Background: the innermost of a robot wrist's concentric shafts brings the drive of the last axis forward. All positions are in millimetres behind the wrist centre.

- Rear ball bearing 6001 (bore 12, width 8), from 438 to 430. It must locate the shaft both ways.
- Spur wheel with a 14 bore, from 422 to 406, driven through a 5 mm key.
- Miter gear with a 14 bore, from 29 to 15, likewise keyed.
- Front support: a drawn-cup needle bearing without an inner ring, for a 16 shaft, from 46 to 30.
- A hollow shaft surrounds it from 405 to 30, with a bore of 18 that opens to 22 at the needle bearing, and turns at another speed.
- Torque 18 N m rated, 45 N m peak, reversing; up to about 2,900 rpm in oil.
- Quantity: 1,500 a year.

The needles run straight on the shaft, so its surface has to be hard and ground. Bought shafting of 16 mm already is. I leave that diameter untouched from 406 to 29 and turn only the ends. It also clears the hollow shaft's 18 bore by 1 mm all round.

Both gears sit on 14 mm against the shoulders of the 16, each with a keyseat 3 mm deep. At the peak, the 11 mm circle left under a key sees 16 × 45,000 / (π × 11³) = 170 MPa. Such shafting is hard only in its skin, 1 to 2 mm deep, so this is the softer core, which yields in shear at about 0.58 × 340 = 200 MPa. It holds the peak, but with only about a sixth to spare.

Behind the wheel the shaft steps down to 12 mm for the ball bearing. The bearing's inner ring lies between that step, at 430, and a circlip at 438, so it holds the shaft both ways. A second circlip, at 422, keeps the wheel on its shoulder. Both grooves lie behind the wheel, where no torque passes. The whole shaft is 426 mm long.

The part in CadQuery (millimetres):

```python
"""Centre shaft, along Z. The wrist centre is at z = 0 and z runs forward, so the positions behind it are negative."""

import cadquery as cq


def stepped(start, *steps, lead=0.5):
    """(radius, z) along a shaft of steps (diameter, end), with a lead-in on each outer corner."""
    points = []
    for k, (d, end) in enumerate(steps):
        first, last = (not 0 <= n < len(steps) or d - steps[n][0] > 2 * lead + 0.2 for n in (k - 1, k + 1))
        points += [(d / 2 - lead, start), (d / 2, start + lead)] if first else [(d / 2, start)]
        points += [(d / 2, end - lead), (d / 2 - lead, end)] if last else [(d / 2, end)]
        start = end
    return points


KEY = {5: (5, 3, 2.3), 6: (6, 3.5, 2.8), 10: (8, 5, 3.3)}
CIRCLIP = {12: (11.5, 1), 14: (13.4, 1), 15: (14.3, 1), 32: (30.3, 1.5), 48: (45.5, 1.75)}  # DIN 471: groove, thickness
TIGHT = 0.02
SNUG = 0.01


def circlip_groove(d, hub, way):
    """(root, from, to) of the groove beside a hub's face."""
    root, thick = CIRCLIP[d]
    return root, *sorted((hub, hub + way * (thick + 0.1)))


A4_BEHIND = 340
WRIST_INPUTS = {"A4": (70, -38, 48), "A5": (180, -61, 32), "A6": (-60, -82, 14)}  # pinion's angle, wheel's plane, wheel's bore
CHAMBER_BACK = -86
CENTRE_BEARING = (CHAMBER_BACK - 12, CHAMBER_BACK - 4)
CENTRE_BACK = WRIST_INPUTS["A6"][1] - A4_BEHIND
CENTRE_JOURNAL = [z - A4_BEHIND for z in CENTRE_BEARING]
CENTRE_SHAFT = stepped(CENTRE_JOURNAL[0] - 3, (12 + SNUG, CENTRE_JOURNAL[1]), (14 + TIGHT, CENTRE_BACK + 16), (16, -29), (14 + TIGHT, -15), lead=0.3)
CENTRE_SHAFT_KEYS = [(14, CENTRE_BACK + 8, 5, 12), (14, -22, 5, 12)]  # d, z, width, length
CENTRE_GROOVE = circlip_groove(14, CENTRE_BACK, -1)
JOURNAL_GROOVE = circlip_groove(12, CENTRE_JOURNAL[0], -1)


def groove(root, z0, z1):
    return cq.Workplane("XY", origin=(0, 0, z0)).circle(root / 2 + 10).circle(root / 2).extrude(z1 - z0)


def keyseat(d, z, width, length):
    height, deep, _ = KEY[width]
    return cq.Workplane("YZ", origin=(d / 2 - deep, 0, z)).slot2D(length, width, 90).extrude(height)


result = (
    cq.Workplane("XZ")
    .polyline([(0, CENTRE_SHAFT[0][1]), *CENTRE_SHAFT, (0, CENTRE_SHAFT[-1][1])])
    .close()
    .revolve(360, (0, 0, 0), (0, 1, 0))
)
for seat in CENTRE_SHAFT_KEYS:
    result = result.cut(keyseat(*seat))
for sizes in (CENTRE_GROOVE, JOURNAL_GROOVE):
    result = result.cut(groove(*sizes))
```
